Hung from a roll arm, this housing carries the upright yaw joint of a robot's limb; from the shoulder's centre, x points outward and z up. The arm's flat face stands at x -35, 32 mm wide up to z 84, with M3 screws at y ±5.5 and 3 mm dowels, pressed into 2.98 mm holes, at y ±12, all at z 78. About the z axis it holds two 32 x 4 mm bearings, at z 23.5 to 27.5 and 34.5 to 38.5, with a spacer between, and above them a motor can that plugs in 31.97 mm wide up to z 51.5, is 36 mm wide beyond, and has M2 threads at z 48.2 toward +x and ±y; a yoke turns below z 22, with a ring 27.2 mm wide that rises to the lower bearing at z 23.5, and a 3 mm home switch looks down at (-16, -14). The joint passes 9 N m of roll about x, from a side push on a foot 271 mm below the shoulder's centre, 5 N m of fore-and-aft bending and 5 N m of yaw, in dry air, and six are needed a year.

The housing is a bearing tube and a bracket at once, and I mill both from one block of 7075-T6, so no joint lies between the bearings and the arm.

The tube is 36 mm outside with a 32 mm bore, which takes bearings, spacer and can from above in one line. A lip at the bottom, open to 29.8 mm, stops the lower outer ring. The tube starts at z 22.5, which leaves the yoke 0.5 mm.

From the tube's back a strut leans to the arm and ends in a pad 12 mm high. It is over 7 mm thick and about 33 mm wide at its root, where 5 N m of bending gives under 20 MPa, and the yaw torque about 10 MPa in shear.

The two dowels, 24 mm apart, carry the roll torque, and two M3 between them clamp. Their holes are reamed through the arm's at 2.98 mm, then opened to 3 mm with the arm off, so both pins bear and the arm keeps its grip on them. Countersunk seats for the can's screws face the three open sides, away from the strut.

The model, in build123d:

```python
"""Yaw housing."""

import math
from functools import cache
from types import SimpleNamespace
from build123d import *

class Sizes(SimpleNamespace):
    """The named sizes of one part or drive."""

    __hash__ = object.__hash__


LEAD = 0.3  # lead-in on bores, spigots and shaft ends
PITCH = {1.6: 0.35, 2: 0.4, 2.5: 0.45, 3: 0.5, 4: 0.7}  # ISO 261 coarse threads
CLEAR = {1.6: 1.8, 2: 2.2, 2.5: 2.7, 3: 3.2, 4: 4.3}  # ISO 273 clearance holes, medium for M1.6 and fine for the rest
SUNK_HEAD = 2.24  # ISO 10642 head, in thread diameters
SUNK_BY = 0.15  # countersunk heads lie this far under the face
SET_8 = Sizes(od=30, w=4, pcd=25.5, screw=2, hole=2.2, cup=15, pd=20.32, boss=12.5, boss_t=1.7, bore=5, boss_pcd=9, boss_hole=2.2, hub=8.3, hub_h=3.1, shaft=3,
              bolts=(60, 120, 240, 300), pins=(0, 180), pin=2.5)  # strain wave set 8; the dowels in its own output bear 110 MPa at peak torque
SET_11 = Sizes(od=40, w=5, pcd=35, screw=2.5, hole=2.9, cup=17.2, pd=27.94, boss=17.5, boss_t=2.3, bore=7, boss_pcd=12.5, boss_hole=2.4, hub=12.5, hub_h=3.6, shaft=4,
               bolts=range(0, 360, 60), pins=(30, 210), pin=2)  # strain wave set 11; the dowels in its own output bear 230 MPa at peak torque
MOTOR_14 = Sizes(d=14, long=61, gearbox=15, brake=9, encoder=2, cap=13.4, pilot=6, shaft=3, shaft_l=12, screw=1.6, apart=9.5)
MOTOR_16 = Sizes(d=16, long=70, gearbox=20, brake=9, encoder=2, cap=15.4, pilot=8, shaft=4, shaft_l=13, screw=2, apart=12)
B6705 = Sizes(bore=25, od=32, w=4, inner=27.2, outer=29.8)
B6707 = Sizes(bore=35, od=44, w=5, inner=37.8, outer=41.2)
SENSOR_L = 7
GLUE_HOLE = 3.1
PILOT_RING = 1.5
HOUSING_GAP = 0.5
ROLL = Sizes(gear=SET_11, motor=MOTOR_16, bearing=B6707, od=48, long=31.5, steps=((48, 34), (28, 44), (19, 80)),
             floor=2.5, web=1.8, spacer=3.5, face=32.7, hub_way=1, screw=2.5, screw_z=27.5, clamp_screw=12, dowel=8, spline_screw=10, motor_screw=5)
YAW = Sizes(gear=SET_8, motor=MOTOR_14, bearing=B6705, od=36, long=29.5, steps=((36, 32), (18, 54), (16, 73)),
            floor=5, web=2, spacer=7, face=28, hub_way=-1, screw=2, screw_z=26.2, clamp_screw=12, dowel=10, spline_screw=8, motor_screw=4)  # bearings 11 apart: about 510 N on each at the rated roll torque of 5 N m, as the foot pushes 302 below their middle
for drive in (ROLL, YAW):
    drive.second = PILOT_RING + drive.bearing.w + drive.spacer  # where the second bearing begins
    drive.top = drive.second + drive.bearing.w
    drive.seat = drive.floor + drive.gear.cup  # the circular spline's lower face
    drive.hub_z = drive.seat + (drive.gear.w + drive.hub_way * (drive.gear.w + drive.gear.hub_h)) / 2  # the yaw's wave generator has its hub inside the cup, which makes room for the brake
    drive.liner = drive.long - SENSOR_L - 1.5  # behind the home switch
    drive.cup_room = round(drive.gear.pd + 1.3, 1)
ROLL.cavity, YAW.cavity = ROLL.cup_room, 18  # in the can, between circular spline and motor
CAN_SCREW_ANGLES = (0, 180, 270)
ARM_BACK = 42
ARM_T = 7
ARM_L = 84
ARM_TOP_W = 32
ARM_DISH_DEEP = 3.5
STRUT_SCREW_Z = 78
STRUT_SCREW_Y = 5.5
STRUT_PAD = 12
STRUT_TOP = 6.5
STRUT_ROOT = 22
STRUT_KNEE = (24.5, 32)
STRUT_BLEND = 4.5
STRUT_DOWEL_Y = 12  # two dowels clock the yaw housing and carry the roll torque: 480 N on each at its peak, as the foot pushes 349 below them
YAW_SENSOR_AT = (-16, -14)
BRIDGE_IN = 17.6
BRIDGE_OUT = 22
HEAD_POCKET_DEEP = 2.2
ROLL.screw_seat, YAW.screw_seat = ARM_DISH_DEEP - ARM_T, BRIDGE_IN - BRIDGE_OUT + HEAD_POCKET_DEEP  # under the heads of the output screws
UP = (Align.CENTER, Align.CENTER, Align.MIN)
FLIP = Rot(180, 0, 0)


def facing(at, way):
    """A place whose z points along way."""
    return Plane(origin=at, z_dir=way).location


def radial(angle, r, z):
    """A place on a round wall, with z pointing outward."""
    return Rot(0, 0, angle) * Pos(r, 0, z) * Rot(0, 90, 0)


def boss(d, z0, z1, mode=Mode.ADD):
    with Locations((0, 0, min(z0, z1))):
        Cylinder(d / 2, abs(z1 - z0), align=UP, mode=mode)


def bore(d, z0, z1):
    boss(d, z0, z1, Mode.SUBTRACT)


def mouth(d, z, way=1, size=LEAD):
    """The lead-in of a bore that opens at z toward way."""
    with Locations(Pos(0, 0, z) * (Rot() if way > 0 else FLIP) * Pos(0, 0, -size)):
        Cone(d / 2, d / 2 + size, size, align=UP, mode=Mode.SUBTRACT)


def drilled(places, d, depth):
    with Locations(*places):
        bore(d, -depth, 1)


def tapped(places, m, depth, blind=True):
    """Threads at their major diameter; the tap drill of a blind one runs on by two pitches."""
    drilled(places, m, depth)
    if blind:
        drilled(places, m - PITCH[m], depth + 2 * PITCH[m])


def countersunk(places, m, depth):
    """Clearance holes for ISO 10642 screws."""
    rim = SUNK_HEAD * m / 2 + SUNK_BY
    drilled(places, CLEAR[m], depth)
    with Locations(*places), Locations((0, 0, -rim)):
        Cone(0, rim + 0.3, rim + 0.3, align=UP, mode=Mode.SUBTRACT)


def blend(sketch, r, *points):
    """Rounds the corners of a sketch that lie nearest to the points."""
    fillet([sketch.vertices().sort_by_distance((*p, 0))[0] for p in points], r)


def outline(plane, *corners):
    """A flat outline from corners (x, y) or (x, y, radius)."""
    with BuildSketch(plane) as sketch:
        Polygon(*[c[:2] for c in corners], align=None)
        for x, y, *r in corners:
            if r:
                blend(sketch, r[0], (x, y))
    return sketch.sketch


def tangent(r, x, y):
    """Where a line from (x, y), x > 0, touches the right side of a circle about the origin from above."""
    angle = math.atan2(y, x) - math.acos(r / math.hypot(x, y))
    return r * math.cos(angle), r * math.sin(angle)


def teardrop(plane, r, half, long, corner=0):
    """A round end about the origin whose straight flanks run to a square end at y = long."""
    x, y = tangent(r, half, long)
    with BuildSketch(plane) as sketch:
        with BuildLine():
            ThreePointArc((-x, y), (0, -r), (x, y))
            Polyline((x, y), (half, long), (-half, long), (-x, y))
        make_face()
        if corner:
            blend(sketch, corner, (half, long), (-half, long))
    return sketch.sketch


def bearing_bore(drive):
    """A housing's bore for both bearings and the can, with a lip at the output and three screws into the can."""
    bore(drive.bearing.outer, 0, PILOT_RING)
    bore(drive.bearing.od, PILOT_RING, drive.long)
    mouth(drive.bearing.od, drive.long)
    countersunk([radial(a, drive.od / 2, drive.screw_z) for a in CAN_SCREW_ANGLES], drive.screw, 3)


YAW_FRAME = Pos(0, 0, BRIDGE_OUT) * Rot(0, 0, 90)


@cache
def make_yaw_housing():
    """Drawn about the shoulder's centre: x points outward, z is the yaw axis."""
    back, low, high = ARM_T - ARM_BACK, BRIDGE_OUT + HOUSING_GAP, BRIDGE_OUT + YAW.long
    with BuildPart() as housing:
        extrude(teardrop(Plane(YAW_FRAME), YAW.od / 2, ARM_TOP_W / 2, -back), ARM_L - BRIDGE_OUT)
        side = outline(Plane.XZ, (YAW.od, low), (YAW.od, high), (-STRUT_ROOT, high, STRUT_BLEND), (back + STRUT_TOP, ARM_L), (back, ARM_L),
                       (back, ARM_L - STRUT_PAD), (-STRUT_KNEE[0], STRUT_KNEE[1]), (-STRUT_ROOT, low))
        extrude(side, YAW.od, both=True, mode=Mode.INTERSECT)
        with Locations(YAW_FRAME):
            bearing_bore(YAW)
        tapped([facing((back, y, STRUT_SCREW_Z), (-1, 0, 0)) for y in (-STRUT_SCREW_Y, STRUT_SCREW_Y)], 3, 9, blind=False)
        drilled([facing((back, y, STRUT_SCREW_Z), (-1, 0, 0)) for y in (-STRUT_DOWEL_Y, STRUT_DOWEL_Y)], 3, 9)
        drilled([(*YAW_SENSOR_AT, high)], GLUE_HOLE, high)
    return housing.part


result = make_yaw_housing()
```
